A ball screw runs along the top of a welded steel tube with a 10 mm wall. Its two bearing supports need true seats there, made to one design. 120 are needed a year.

Datum: the tube's top face, under the screw's axis.

- The screw's axis must lie 54 mm above the tube. Both supports have it 48 mm above their base.
- The fixed support's base is 106 mm across the screw and 42 mm along it. Four M10 x 70 screws stand 85 mm apart across and 22 mm along; they reach 11 mm below the base.
- The free support is 30 mm long and has two such screws, 85 mm apart.
- The screw pushes with up to 6.4 kN, either way.
- Seats must be true after all welding on the tube is done.
- The tube's side is 70 mm from the axis.

A welded tube isn't flat enough for a bearing support, and milling its wall would thin it. A pad gives metal to machine: 54 − 48 leaves 6 mm of finished height.

It is sawn from S235 bar with an allowance, welded on and stress-relieved with the tube, then faced and drilled in one set-up, so that both seats come out level and in line.

At 110 x 54 mm it holds the 106 x 42 mm base. Four M10 threads at 85 x 22 mm take the fixed support. The free support uses one row of the same pattern, so both pads are alike.

Six millimetres is too little thread for M10. The holes therefore go right through, and the screws run on 5 mm into the tube's wall.

The model, in CadQuery:

```python
"""Support pad."""

import cadquery as cq

SUPPORT_PAD = 6
SUPPORT_HOLES = 85
SUPPORT_ROWS = 22

result = (
    cq.Workplane("XY")
    .box(54, 110, SUPPORT_PAD, centered=(True, True, False))
    .faces(">Z")
    .workplane()
    .rarray(SUPPORT_ROWS, SUPPORT_HOLES, 2, 2)
    .hole(10)  # BK 25 base
)
```
